Joins a bought slewing drive to the end of a rocking beam; 120 a year. Datum: the slewing axis, x outward, and the seat's raw underside.

- Slewing drive below: 220 mm face, 130 mm bore for centring, eight M16 bolts on a 175 mm circle from below.
- Beam inboard: two 30 mm plates, 80 mm apart, each with an open jaw 51.5 mm high. The jaws reach from x = -300 to -175 below and to -120 above.
- Load at the axis: 107 kN upward and 5.4 kN m of steering torque.
- Fixed ribs at 130 mm either side of the centre line. Deck 106 mm up; the outer end rises about 30 mm as the beam swings.
- A proximity sensor watches a straight side edge at x = -250.

The upward load bends the seat most at the tip of the upper jaw, 120 mm from the axis: 107 kN × 120 mm = 12.8 kN m. A plate 240 mm wide and 50 mm thick sees 128 MPa there. I use S355 and cut the outline by plasma. The width leaves 10 mm to the ribs, and the outer corners are rounded to 90 mm.

The plate runs back to the jaws' root at x = -300, for long welds. Its sides stay straight there, so the sensor has a clean edge.

Welding warps it, so the drive's face is made afterwards. A 226 mm circle is milled 3 mm deep round a spigot of 129.9 mm, which centres the 130 mm bore. The same setting drills and taps the eight M16 holes. They go right through, so the bolts can't bottom.

CAD program (CadQuery, mm):

```python
"""Ring seat. The slewing drive's seat and spigot are milled into its underside, and its holes tapped, after welding."""

import cadquery as cq

SWIVEL_X = 750
JAW_ROOT = 450
SPIGOT_H = 3
SPIGOT_PLAY = 0.1
SLEW_BORE = 130
SLEW_BOLTS = 175
SLEW_HOLES = 8
SEAT_W, SEAT_T, SEAT_CORNER, SEAT_FACED = 240, 50, 90, 226

plan = (
    cq.Workplane("XY", origin=(JAW_ROOT - SWIVEL_X, 0, 0))
    .box(SEAT_W / 2 + SWIVEL_X - JAW_ROOT, SEAT_W, SEAT_T, centered=(False, True, False))
    .faces(">X")
    .edges("|Z")
    .fillet(SEAT_CORNER)
    .faces(">Z")
    .workplane(origin=(0, 0, 0))
    .polarArray(SLEW_BOLTS / 2, 0, 360, SLEW_HOLES)
    .hole(16)  # M16
)

seat = (
    cq.Workplane("XY")
    .circle(SEAT_FACED / 2)
    .circle((SLEW_BORE - SPIGOT_PLAY) / 2)
    .extrude(SPIGOT_H)
)

result = plan.cut(seat)
```
